The autopilot of a drone travels in a sealed box that moves from one airframe to the next. This is the lower half. Heights are from its underside; lengths are from the front of the sealing line.

- The lid's skirt, 1 mm thick, ends at height 18. It follows a line 82 mm wide and 160 mm long, which narrows to 53 mm at the rear. A soft gasket must seal against it.
- The lid is screwed on from below with 2.2 mm tapping screws. Its screw bosses, 5 mm across, end at 31.5 mm each side, length 9.5, height 35, and at 18.5 mm each side, length 150.5, height 19.
- The circuit board's underside is at height 10. Six 2.2 mm screws hold it at 27 mm each side, lengths 20, 58 and 126.
- Under the board at length 53 a connector, 39.2 × 12.5 mm, faces down. A fixed stand of 41.8 × 15.1 mm rises to height 4.5 around its mate, and the board seals there with a sponge ring.
- Room: 90 × 170 mm.
- Rain, sun, and 14 g at launch. 400 a year.

The box has to keep rain out for longer than one airframe lasts, and it carries a dozen exact seats. I injection-mould it in ASA, which stands sun and rain. Walls are 2 mm, the floor 1.6 mm, and the walls have 0.75° of draft.

The rim carries a groove 2 mm wide and 3 mm deep between 1 mm lips. The gasket lies in it, and the skirt enters from above, so the gasket can't be pushed aside.

The four lid posts are hollow from below. The screw heads go up inside them, and their walls stay near 1.8 mm; solid posts of 8.4 mm would sink and warp. The six board bosses are 5 mm across with cored pilot holes.

Round the connector the floor turns up into a collar that ends 2 mm under the board, which is the sponge ring's squeezed height. The stand enters the collar with 0.3 mm to spare on each side, and the collar's rounded mouth leads it in. Water under the box would have to rise over the stand to reach the connector.

CAD program (CadQuery, mm):

```python
"""Box tub, in the aircraft's coordinates: its underside lies at z = 34 and the front of the sealing line at y = 290; y runs to the rear."""

import math
import cadquery as cq


def both(half):
    """A whole outline from its left half."""
    return [*half, *((-p[0], *p[1:]) for p in half[::-1] if p[0])]


def outline(corners, z, grow=0):
    """A polygon at a level, counterclockwise; the third number rounds that corner."""
    wire = cq.Workplane("XY", origin=(0, 0, z))
    for i, (x, y, radius) in enumerate(corners):
        before, after = corners[i - 1], corners[(i + 1) % len(corners)]
        n1 = cq.Vector(x - before[0], y - before[1], 0).normalized().cross(UP)
        n2 = cq.Vector(after[0] - x, after[1] - y, 0).normalized().cross(UP)
        centre = cq.Vector(x, y, 0) - (n1 + n2) * (radius / (1 + n1.dot(n2)))
        start, middle, end = (centre + n * (radius + grow) for n in (n1, (n1 + n2).normalized(), n2))
        wire = wire.lineTo(start.x, start.y) if i else wire.moveTo(start.x, start.y)
        wire = wire.threePointArc((middle.x, middle.y), (end.x, end.y))
    return wire.close().val()


def oblong(x0, x1, y0, y1, radius):
    return [(x, y, radius) for x, y in ((x0, y0), (x1, y0), (x1, y1), (x0, y1))]


def post(d, start, way, length):
    return cq.Solid.makeCylinder(d / 2, length, start, way)


UP = cq.Vector(0, 0, 1)
DOWN = cq.Vector(0, 0, -1)
LEAD_Y = 343
LID_JOINT_Z = 52
TUB = both(((41, 290, 8), (41, 405, 30), (26.5, 450, 8)))  # all under the lid
TUB_Z, TUB_WALL, TUB_FLOOR, DRAFT, GASKET_T, GASKET_SQUEEZE = 34, 2, 1.6, 0.75, 3, 1
COLLAR_MOUTH_R = 1.5
FLOOR_R = 0.8
GROOVE_W = 2
LIP_T = 1
RIM_Z = LID_JOINT_Z - GASKET_T + GASKET_SQUEEZE  # the groove's floor
LIP_Z, FLANGE_Z, FLANGE_OUT = RIM_Z + GASKET_T, RIM_Z - TUB_FLOOR, GROOVE_W / 2 + LIP_T
BOX_POSTS = [cq.Vector(s * x, y, z) for x, y, z in ((31.5, 299.5, 69), (18.5, 440.5, 53)) for s in (1, -1)]  # where tub and lid meet
POST_D, POST_SEAT, BOSS_D, PILOT_D = 8.4, 2.5, 5, 1.8
BOARD_AT = cq.Vector(0, 363, 44)
BOARD_HOLES = [(s * x, y) for x, y in ((27, -53), (27, 53), (27, -15)) for s in (1, -1)]
HEADER_AT = cq.Vector(0, LEAD_Y, BOARD_AT.z)
COLLAR_Z = BOARD_AT.z - GASKET_T + GASKET_SQUEEZE
CHIMNEY = (41.8, 15.1, 6.5)


def footprint(size, at, radius=3):
    return oblong(at.x - size[0] / 2, at.x + size[0] / 2, at.y - size[1] / 2, at.y + size[1] / 2, radius)


def drafted(d, start, way, length):
    """A boss or a core pin: d at its start, growing along its length."""
    return cq.Solid.makeCone(d / 2, d / 2 + length * math.tan(math.radians(DRAFT)), length, start, way)


def pilot(at, way, screw, depth):
    """A tapping screw's hole, cored on to the wall."""
    return [post(PILOT_D, at, way, screw), drafted(PILOT_D - 0.5, at + way * depth, way * -1, depth - screw + 0.5)]


def box_wall(z0, z1, inset, lean, draft=DRAFT):
    """The plan of the box from its joint at z0 to z1; lean: 1 if it widens on the way, -1 if it narrows."""
    grow = lean * abs(z1 - z0) * math.tan(math.radians(draft))
    return cq.Solid.makeLoft([outline(TUB, z, g - inset) for z, g in ((z0, 0), (z1, grow))], True)


def collar(wall, z0):
    """Round the header, from the face that bears its gasket down to z0."""
    grow = (COLLAR_Z - z0) * math.tan(math.radians(DRAFT))
    plan = footprint((CHIMNEY[0] + 0.6, CHIMNEY[1] + 0.6), HEADER_AT, 1)
    return cq.Solid.makeLoft([outline(plan, z, wall + g) for z, g in ((COLLAR_Z, 0), (z0, grow))], True)


def tub_openings():
    """What the lower half of the mould sinks into the tub."""
    return [collar(0, TUB_Z), *(drafted(4.8, at + DOWN * POST_SEAT, DOWN, at.z - POST_SEAT - TUB_Z) for at in BOX_POSTS)]


def lies_at(edge, z):
    return abs(edge.Center().z - z) < 0.01


def round_collar(edge, z):
    at = edge.Center()
    return lies_at(edge, z) and abs(at.x) < CHIMNEY[0] / 2 + 3 and abs(at.y - LEAD_Y) < CHIMNEY[1]


floor = TUB_Z + TUB_FLOOR
tub = cq.Workplane(obj=box_wall(RIM_Z, TUB_Z, 0, -1)).cut(box_wall(RIM_Z, floor, TUB_WALL, -1))
tub = tub.edges().filter(lambda e: lies_at(e, floor)).fillet(FLOOR_R)
tub = tub.edges().filter(lambda e: lies_at(e, TUB_Z)).fillet(FLOOR_R + TUB_FLOOR)
tub = tub.union(box_wall(LIP_Z, FLANGE_Z, -FLANGE_OUT, -1).cut(box_wall(FLANGE_Z, LIP_Z, FLANGE_OUT, 1)))
tub = tub.cut(box_wall(RIM_Z, LIP_Z, -GROOVE_W / 2, 1).cut(box_wall(RIM_Z, LIP_Z, GROOVE_W / 2, -1)))
for at in BOX_POSTS:
    tub = tub.union(drafted(POST_D, at + UP * 0.8, DOWN, at.z + 1 - floor))
    tub = tub.cut(post(BOSS_D + 0.7, at, UP, 1)).cut(post(2.9, at, DOWN, POST_SEAT))
for at in (BOARD_AT + cq.Vector(x, y, 0) for x, y in BOARD_HOLES):
    tub = tub.union(drafted(BOSS_D, at, DOWN, at.z + 0.2 - floor))
    for core in pilot(at, DOWN, 6, at.z - floor):
        tub = tub.cut(core)
tub = (
    tub.edges("%CIRCLE")
    .filter(lambda e: e.IsClosed() and e.radius() > PILOT_D and lies_at(e, floor))
    .fillet(0.5)
)
tub = tub.union(collar(TUB_FLOOR, floor - 0.2))
for opening in tub_openings():
    tub = tub.cut(opening)
tub = tub.edges().filter(lambda e: round_collar(e, floor)).fillet(FLOOR_R)
tub = tub.edges().filter(lambda e: round_collar(e, TUB_Z)).fillet(COLLAR_MOUTH_R)

result = tub
```
